In a small servo motor's stator, each tooth is wound separately, and something must keep the wire off the steel along both flanks. Heights are from the motor axis, widths from the tooth's centreline.
- Steel: stack 36.05 mm long; flank at 1.4 mm; shoe at height 11.3, yoke at 15.6.
- The next tooth's coil, often of another phase, begins at the slot's middle, a line through the axis at 15° to the centreline.
- Plastic end caps continue the tooth's section past both stack ends; no steel edge may show at that joint.
- Coil: 54 turns of wire, 0.34 mm over its enamel, wound with the slot open.
- 200 V inverter supply; winding up to 130 °C.
- The shop cannot crease film from the reel.
- 2.4 million a year.

Every tenth of thickness is taken from the copper. With 0.19 mm film the coil keeps 7.0 mm², and its 4.9 mm² of wire fills 70 %. Film of 0.30 mm would leave 5.7 mm² and ask for 85 %, more than the 79 % of wires in square layers.

Biaxially oriented PET suits class B. It is bought as a creased channel and sawn to length, because the shop has no way to crease it. The channel's back covers the 4.3 mm flank. Its two 4 mm legs line shoe and yoke, stay open while the wire goes on, and then fold over the coil until they meet at height 13.9. One piece thus insulates the coil from the steel and from the next phase.

Cut to 39.25 mm, it laps each end cap by 1.6 mm. The folded flaps stay 0.04 mm short of the slot's middle, so neighbouring liners do not jam when the ring closes.

CAD program (CadQuery, mm):

```python
"""Slot liner. Lines shoe, tooth and yoke and laps both caps; its two flaps close over the coil and part it from the next phase."""

import math
import cadquery as cq

SLOTS = 12
SHEETS = 103
SHEET_T = 0.35
STACK = SHEETS * SHEET_T
HALF_SLOT = math.tan(math.pi / SLOTS)
TOOTH_W = 2.8
SHOE_Y = 11.3
YOKE_Y = 15.6
LINER_T = 0.19
LINER_LAP = 1.6
LINER_GAP = 0.04
LINER_SLIT = 0.1
LINER_SLIT_Y = 13.9


def slot_edge(y, gap):
    """How far a line that keeps this gap to the slot's middle lies from the tooth's, at height y."""
    return y * HALF_SLOT - gap / math.cos(math.pi / SLOTS)


def liner_corners(inset):
    """Round one side of a coil: tooth and shoe, the shoe's flap, the yoke's flap, yoke and tooth."""
    flank, low, high = TOOTH_W / 2 + inset, SHOE_Y + inset, YOKE_Y - inset
    return [(flank, low), (slot_edge(low, LINER_GAP + inset), low), (slot_edge(high, LINER_GAP + inset), high), (flank, high)]


def liner_block(inset):
    return (
        cq.Workplane("XY")
        .polyline(liner_corners(inset))
        .close()
        .extrude(STACK / 2 + LINER_LAP, both=True)
        .edges("|Z")
        .fillet(2 * LINER_T - inset)
    )


slit = (
    cq.Workplane("XY", origin=(slot_edge(LINER_SLIT_Y, LINER_GAP + LINER_T / 2), LINER_SLIT_Y, 0))
    .transformed(rotate=(0, 0, -180 / SLOTS))
    .rect(2 * LINER_T, LINER_SLIT)
    .extrude(STACK / 2 + LINER_LAP, both=True)
)

liner = liner_block(0).cut(liner_block(LINER_T)).cut(slit)

result = liner
```
